Design the swinging lever of a robot's waist stop. It lets the waist turn slightly more than half a turn each way before it locks.

Take heights from the floor of the pocket that the lever lies in. It pivots on a 16 mm shoulder screw, 338 mm from the waist axis. The shoulder stands 16 mm proud, under a head 24 mm across and 11 high. A 30 mm round screw head on the turntable travels on a 256 mm radius, between 10 and 30 mm up. The turntable's underside is also 30 mm up.

The head pushes the lever 24.5 degrees to either side, until its flank lies against the pocket. The pocket is cut to suit the lever and ends 62 mm from the pivot, toward the waist axis. At the peak torque of 7,840 N m the contact force is 36 kN. We need 360 a year.

The lever must reach into the head's path and pass 36 kN straight into the pocket wall. I mill it from S355 plate.

The nose centre lies 83 mm from the pivot, which puts it on a 255 mm radius, in the middle of the head's path. The nose has a radius of 11 mm and the eye 20 mm, joined by straight flanks that lie flat on the pocket. The load then acts only about 3 mm beyond the pocket's edge, measured along the lever; I allow 11 mm. At the edge the lever is about 24 mm wide and 25 thick: 36,000 x 11 / 2,480 mm³ = 160 N/mm².

At 25 mm thick it overlaps the head by 15 mm and clears the turntable by 5. A recess 26 mm across and 9.5 deep takes the pivot screw's head. The 15.5 mm left under it has 0.5 mm of play on the 16 mm shoulder, so the lever swings freely.

CAD program (FreeCAD, mm):

```python
"""Stop lever."""

import math
import FreeCAD as App
import Part
from FreeCAD import Vector

Z = Vector(0, 0, 1)


def polar(r, angle, about=(0, 0)):
    return Vector(about[0] + r * math.cos(math.radians(angle)), about[1] + r * math.sin(math.radians(angle)), 0)


LEVER_PIVOT = 338
LEVER_NOSE = 255
LEVER_R = (20, 11)
LEVER_T = 25
LEVER_PIN = (16, 20, 4)  # ISO 7379 shoulder screw: across, long, and how deep it stands in the block
HEAD_ROOM = (26, 9.5)  # room of the screw's head: across, deep

# An outline drawn anticlockwise round the pivot and the nose
nose = (LEVER_NOSE - LEVER_PIVOT, 0)
run_off = 180 - math.degrees(math.acos((LEVER_R[0] - LEVER_R[1]) / (LEVER_PIVOT - LEVER_NOSE)))
pivot_arc = [polar(LEVER_R[0], angle) for angle in (-run_off, 0, run_off)]
nose_arc = [polar(LEVER_R[1], angle, nose) for angle in (run_off, 180, -run_off)]
outline = Part.Wire([
    Part.Arc(*pivot_arc).toShape(),
    Part.LineSegment(pivot_arc[2], nose_arc[0]).toShape(),
    Part.Arc(*nose_arc).toShape(),
    Part.LineSegment(nose_arc[2], pivot_arc[0]).toShape(),
])
lever = Part.Face(outline).extrude(Z * LEVER_T)

# room of the screw's head
lever = lever.cut(Part.makeCylinder(HEAD_ROOM[0] / 2, HEAD_ROOM[1], Z * (LEVER_T - HEAD_ROOM[1])))

# pivot, reamed through
lever = lever.cut(Part.makeCylinder(LEVER_PIN[0] / 2, LEVER_T))

result = lever
Part.show(result)
```
